When a motorised finger is pushed from behind, its worm is driven against the end wall of the housing, and this part stands between the two and also steadies the tip of the shaft. On the worm's axis, the aluminium wall is 2.35 mm thick with a Ø4 mm hole, the shaft's tip is Ø2 mm, and the worm's hard end face, Ø6 mm outside and Ø3.1 mm inside, runs 0.55 mm off the wall. It must go in from the worm's pocket, which is 7.1 mm long and 7.3 mm wide with 1.25 mm corner radii, so that the wall's face is flat over a width of 4.8 mm, and then take 380 N at up to 405 rpm in grease for the life of the hand; 1,800 a year.

Hard steel turning under thrust in grease suits bronze, here phosphor bronze, and a plain flanged bush is a single turning job.

The flange is 0.5 mm thick and leaves the worm 0.05 mm of room. At Ø4.8 mm it meets the worm's face from 1.55 to 2.4 mm radius, which is 10.5 mm², so 380 N gives 36 MPa. That is high for greased bronze that turns: at 405 rpm the face slides at 0.084 m/s, which makes 3.0 MPa·m/s, and steady running allows about 1.8. The guide therefore bears 380 N at full speed only in short bursts. A full stroke of 90° at 23:1 is 5.75 turns of the worm, or 0.85 s. The drive's lasting torque of 0.74 N·m, on the wheel's pitch radius of 5.75 mm, is 129 N, which gives 12 MPa and 1.0 MPa·m/s, and that suits long running. Frequent strokes at the full 380 N will wear the flange and add to the worm's end play, so in phosphor bronze the guide misses the need to take 380 N at 405 rpm for the life of the hand. It must be turned from aluminium bronze instead, to the same sizes: on hard steel in grease that allows about 4 MPa·m/s, above the 3.0 reached here.

The sleeve is 2.3 mm long, so it fills the wall without standing out behind. It is Ø4.02 mm for a press fit in the 4 mm hole, with a short taper at its end to start it straight. The bore is made 2.07 mm because pressing closes it by about 0.02 mm; 0.05 mm of running play is left on the shaft. With 2.8 mm of total length it slips easily into the pocket before it is pressed home.

CAD program (CadQuery, mm):

```python
"""End guide."""

import cadquery as cq

SHAFT_TIP = 2
BUSH_D = 4
GUIDE_FLANGE = 4.8
GUIDE_T = 0.5
END_GUIDE_L = 2.3
PRESS = 0.02
GUIDE_PLAY = 0.07


def spun(*points):
    """The solid that an (r, z) outline gives round z."""
    return cq.Workplane("XZ").polyline(points).close().revolve(360, (0, 0, 0), (0, 1, 0))


bore = SHAFT_TIP
length = END_GUIDE_L

r, inner = (BUSH_D + PRESS) / 2, (bore + GUIDE_PLAY) / 2
guide = spun(
    (inner, 0.15 - length),
    (inner + 0.15, -length),
    (r - 0.15, -length),
    (r, 0.3 - length),
    (r, 0),
    (GUIDE_FLANGE / 2, 0),
    (GUIDE_FLANGE / 2, GUIDE_T),
    (inner, GUIDE_T),
)

result = guide
```
